- Sits under the swinging joint of a lamp's head and keeps the swing from loosening the hand knob below.
- Above it lies the joint's eye, 22 mm across. Its underside touches on a hub out to 5.5 mm radius and on a rim from 8.5 mm outward.
- An M5 screw passes through the middle. Below, a disc spring 10 mm across presses with 325 N.
- The head carries a plastic tab, 6 mm long and 2.4 mm wide, centred 17 mm from the screw and pointing at it. The tab reaches 2 mm below the eye's underside.
- The eye turns 92 degrees each way against the head and drags on this part with about 0.5 Nm.
- Dry rooms. 20,000 needed a year.

If this piece followed the eye, each swing would rub on the knob's stack and could turn the screw. So it is keyed to the head: a fork on one side straddles the tab, in a slot cut for 0.15 mm of play. The two radii at the slot's root are 0.3 mm and end 0.2 mm short of the tab's square inner corners. The 0.8 mm of the other corners would reach 0.3 mm past them and leave only about 0.03 mm of play there, so the fork could bind.

The disc is 20 mm across, which bridges the hollow in the eye and rests on both hub and rim. Its 5.1 mm hole centres it on the screw. At 1 mm thick it stays within the tab's 2 mm.

The drag puts 0.5 Nm / 17 mm = 29 N on a prong 2.9 mm wide. Its root lies 3.5 mm from the middle of the tab and bears about 72 MPa, which plain DC01 sheet carries.

One stroke of a die cuts it flat. Tumbling takes the burr off the face that rubs, and zinc plating protects it.

CAD program (CadQuery, mm):

```python
"""Key washer. Turns with the head, so that swinging the head doesn't work the knob."""

import cadquery as cq

WASHER = 1
KEY_WASHER_D, KEY_WASHER_HOLE, TAB_X, TAB = 20, 5.1, 17, (6, 2.4)  # the washer under the eye straddles a tab of the head

TONGUE = TAB_X + TAB[0] / 2

washer = (
    cq.Workplane("XY")
    .circle(KEY_WASHER_D / 2)
    .extrude(WASHER)
    .moveTo(TONGUE / 2, 0)
    .rect(TONGUE, TAB[1] + 6)
    .extrude(WASHER)
    .moveTo(TAB_X, 0)
    .rect(TAB[0] + 1, TAB[1] + 0.15)
    .cutThruAll()
    .edges("|Z")
    .edges("not(<X or >X)")  # the slot's root, where larger radii would foul the tab's square corners
    .fillet(0.3)
    .edges("|Z")
    .edges("<X or >X")  # the fork's tips, and where it leaves the disc
    .fillet(0.8)
    .faces(">Z")
    .workplane(origin=(0, 0, 0))
    .hole(KEY_WASHER_HOLE)
)

result = washer
```
